A cover is needed for the electronics of a small indoor racing drone. It must be seen across a hall and let a 2.4 GHz signal through. Heights are from the tops of its four posts; x is right and y is forward.

- Posts: 3 mm hexagons tapped M2, on a 33.5 mm square. A 5.4 mm soft grommet round each stands 0.5 mm proud and must be pressed flush.
- Board: 40 mm square, from -3.1 to -1.9 mm. Parts on it reach +8.5 mm near the middle.
- Tail lamp: 5 mm across at y = -22.8, up to +6.7 mm, with a 5.8 mm flange. It stands on a board tab 5.8 mm wide.
- A USB plug, 11 mm wide, enters from the right at y = -7, up to -0.7 mm.
- Motor leads pass outward below -4 mm.
- It will be knocked in crashes.
- 3,000 a year, from moulds without slides.

Polycarbonate takes knocks and passes radio, and red makes it easy to see. It is moulded with 1.2 mm walls.

A 44 mm square flange carries a dome 41 mm across and 18 mm high. That width still leaves 1.2 mm between the dome and the screw recesses in the corners. Each recess is 0.5 mm deep, and a 6 mm boss beneath it restores the wall. The boss lands on the post and presses the grommet flush.

The skirt is 5 mm deep. It ends 3.3 mm below the post tops, so it covers the board's edge and stays above the motor leads.

At the rear a 5.8 mm notch gives the lamp 0.4 mm of play, with a window below for its tab. Another window on the right admits the USB plug. Both windows run out to the skirt's edge and their sides lean 3°, so the two mould halves can shut on each other there.

The lamp's notch also cuts into the foot of the dome. With a plain round inside it would leave only 0.5 mm of wall there, which is too weak for crashes. The dome is therefore filled inside, behind the notch, to a flat face at y = -18.7. That keeps the wall at 1.2 mm, and the face leans 1° so that the core still draws straight down.

The model, in build123d:

```python
"""Canopy."""

from build123d import *

DRAFT, ROOT_R = 1, 0.4
M2_MOULDED = 2.4
STACK = 33.5  # square of the canopy and board screws
USB_Y, USB_NOTCH = -7, (11.5, 2.7)
CANOPY_W, CANOPY_R, CANOPY_T, SKIRT_H = 44, 4, 1.2, 5
SHUT_OFF = 3  # lean of the skirt's windows, where the mould's halves shut on each other
DOME_D, DOME_H, DOME_BLEND = 41, 18, 0.5
RECESS_D, RECESS_H, RECESS_BOSS_D = 3.9, 0.5, 6  # for the screws' heads
LAMP_Y = -22.8
LAMP_D = 5
LAMP_FLANGE_D = 5.8
LAMP_PLAY = 0.4
ON = (Align.CENTER, Align.CENTER, Align.MIN)
UNDER = (Align.CENTER, Align.CENTER, Align.MAX)
COLUMNS = [(x * STACK / 2, y * STACK / 2) for x, y in ((1, 1), (-1, 1), (-1, -1), (1, -1))]
DOME_R = (DOME_D ** 2 / 4 + DOME_H ** 2) / (2 * DOME_H)


def canopy_skin():
    """z = 0 is the top of the flange."""
    with BuildPart(mode=Mode.PRIVATE) as skin:
        with Locations((0, 0, DOME_H - DOME_R)):
            Sphere(DOME_R)
        split(bisect_by=Plane.XY)
        with BuildSketch(Plane.XY.offset(-SKIRT_H)):
            RectangleRounded(CANOPY_W, CANOPY_W, CANOPY_R)
        extrude(amount=SKIRT_H, taper=DRAFT)
        flange = skin.faces().filter_by(Plane.XY).sort_by(Axis.Z)[-1]
        fillet(flange.edges(), DOME_BLEND)
        with Locations(*COLUMNS):
            Cone(RECESS_D / 2 - 0.05, RECESS_D / 2, RECESS_H, align=UNDER, mode=Mode.SUBTRACT)
    return skin.part


def skirt_windows():
    """What the skirt leaves open, for the board's tab under the lamp and for a USB plug."""
    with BuildPart(mode=Mode.PRIVATE) as windows:
        with BuildSketch(Plane.XY.offset(-SKIRT_H)):
            with Locations((0, -CANOPY_W / 2)):
                Rectangle(LAMP_FLANGE_D + 1.6, 3 * CANOPY_T)
        extrude(amount=SKIRT_H - CANOPY_T, taper=SHUT_OFF)
        with BuildSketch(Plane.XY.offset(-SKIRT_H)):  # room for a USB plug
            with Locations((CANOPY_W / 2, USB_Y)):
                Rectangle(3 * CANOPY_T, USB_NOTCH[0])
        extrude(amount=USB_NOTCH[1], taper=SHUT_OFF)
    return windows.solids()


skin, windows = canopy_skin(), skirt_windows()
with BuildPart(mode=Mode.PRIVATE) as room:
    with Locations((0, 0, DOME_H - DOME_R)):
        Sphere(DOME_R - CANOPY_T)
    split(bisect_by=Plane.XY.offset(-CANOPY_T))
    # a flat face keeps the wall whole behind the lamp's notch
    split(bisect_by=Plane(Location((0, LAMP_Y + LAMP_D / 2 + LAMP_PLAY + CANOPY_T, -CANOPY_T), (-90 - DRAFT, 0, 0))))
    with BuildSketch(Plane.XY.offset(-SKIRT_H)):
        RectangleRounded(CANOPY_W - 2 * CANOPY_T, CANOPY_W - 2 * CANOPY_T, CANOPY_R - CANOPY_T)
    extrude(amount=SKIRT_H - CANOPY_T, taper=DRAFT)
    fillet(room.faces().filter_by(Plane.XY).sort_by(Axis.Z)[-1].outer_wire().edges(), ROOT_R)  # the skirt's root
    with Locations(*[(*spot, -CANOPY_T) for spot in COLUMNS]):
        Cone(RECESS_BOSS_D / 2 - 0.2, RECESS_BOSS_D / 2, RECESS_H, align=UNDER, mode=Mode.SUBTRACT)
with BuildPart() as canopy:
    add(skin)
    add(room.part, mode=Mode.SUBTRACT)
    with Locations(*COLUMNS):
        Hole(M2_MOULDED / 2)
    with Locations((0, LAMP_Y, -SKIRT_H)):  # notch for the tail lamp
        Cylinder(LAMP_D / 2 + LAMP_PLAY, SKIRT_H + DOME_H, align=ON, mode=Mode.SUBTRACT)
    add(windows, mode=Mode.SUBTRACT)

result = canopy.part
```
